Design the control panel of a benchtop sealing machine. It closes a frame opening 410 wide and 170 high. It rests on corner brackets and edge strips 3 mm behind the frame's face, and must not stand proud of that face. The strips back the middle 280 mm of both long edges. M4 bracket threads lie at (±194, ±74) from the opening's middle, x to the right, y up.

Finished cut-outs, each up to 0.4 larger:
- 45 square at (0, 45), (0, −35) and (70, 45)
- 36 square at (−70, −35)
- 40.5 round at (−70, 45)
- 22.3 round at (±151, 45), (70, −35) and (140, −35)

The last one is the emergency stop; allow for a 150 N slap on it. The two controllers, at (0, 45) and (0, −35), run on 230 V, so the panel must be earthed: an M4 × 10 weld stud on its back at (−140, −35) takes the earth wire. Splashes of electrolyte get wiped off. The panel must be black. 120 a year.

Apart from the earth stud, everything here is holes in a flat sheet, so I laser cut it and leave it unbent; the brackets and strips already back its edges. It is 5052 aluminium, 2 mm thick, which puts its face 1 mm behind the frame's. The outline is 409.2 × 169.2, leaving 0.4 all round.

Black powder coat builds up on cut edges. The square cut-outs and the button holes are therefore cut 0.4 larger and come out about 0.2 over, within what is allowed. The hole for 40.5 is cut 41 and ends near 40.8. The bracket screws get 4.5 holes. The earth stud is an aluminium part of its own and isn't in the model. It is welded on before coating, with its thread and flange masked, because the coat would insulate the panel from its earth wire.

For the slap, I take a strip 100 wide spanning the 170 height, less the button's hole. The moment is 150 × 50 × 120 / 170 = 5,300 N mm, and 77 × 2² / 6 gives 51 mm³, so about 100 MPa. This temper yields near 190. The narrowest web between two instruments is 24.6.

The model, in CadQuery:

```python
"""Front panel."""

import cadquery as cq

BOTH = (-1, 1)
CLEAR = {3: 3.4, 4: 4.5, 5: 5.5, 6: 6.6, 8: 9}  # ISO 273, medium
FRAME_W, FRAME_H = 470, 230
PROFILE = 30
OPEN_W = FRAME_W - 2 * PROFILE
OPEN_H = FRAME_H - 2 * PROFILE
PANEL_T = 2
PANEL_GAP = 0.4
PANEL_SCREW_IN = 11
UPPER_ROW, LOWER_ROW, COLUMN, START_X = 45, -35, 70, 151
STARTS = [(s * START_X, UPPER_ROW) for s in BOTH]
CONTROLLERS = [(0, UPPER_ROW), (0, LOWER_ROW)]
GAUGE, TIMER = (-COLUMN, UPPER_ROW), (COLUMN, UPPER_ROW)
METER, POWER, STOP = (-COLUMN, LOWER_ROW), (COLUMN, LOWER_ROW), (2 * COLUMN, LOWER_ROW)
CUTOUT, BUTTON_HOLE = 45, 22.3  # IEC 61554 and IEC 60947-5-1
METER_CUTOUT, GAUGE_HOLE = 36, 41
COAT_ROOM = 0.4  # a panel's close cut-outs are cut this much larger, and have their standard sizes once powder coated


def panel_blank(opening):
    """A panel for an opening of the frame, seen from outside, with its screw holes."""
    return (
        cq.Workplane("XY")
        .rect(opening - 2 * PANEL_GAP, OPEN_H - 2 * PANEL_GAP)
        .extrude(-PANEL_T)
        .edges("|Z")
        .fillet(1)
        .rarray(opening - 2 * PANEL_SCREW_IN, OPEN_H - 2 * PANEL_SCREW_IN, 2, 2)
        .circle(CLEAR[4] / 2)
        .cutThruAll()
    )


result = (
    panel_blank(OPEN_W)
    .pushPoints([*CONTROLLERS, TIMER])
    .rect(CUTOUT + COAT_ROOM, CUTOUT + COAT_ROOM)
    .cutThruAll()
    .pushPoints([METER])
    .rect(METER_CUTOUT + COAT_ROOM, METER_CUTOUT + COAT_ROOM)
    .cutThruAll()
    .pushPoints([GAUGE])
    .circle(GAUGE_HOLE / 2)
    .cutThruAll()
    .pushPoints([*STARTS, POWER, STOP])
    .circle((BUTTON_HOLE + COAT_ROOM) / 2)
    .cutThruAll()
)
```
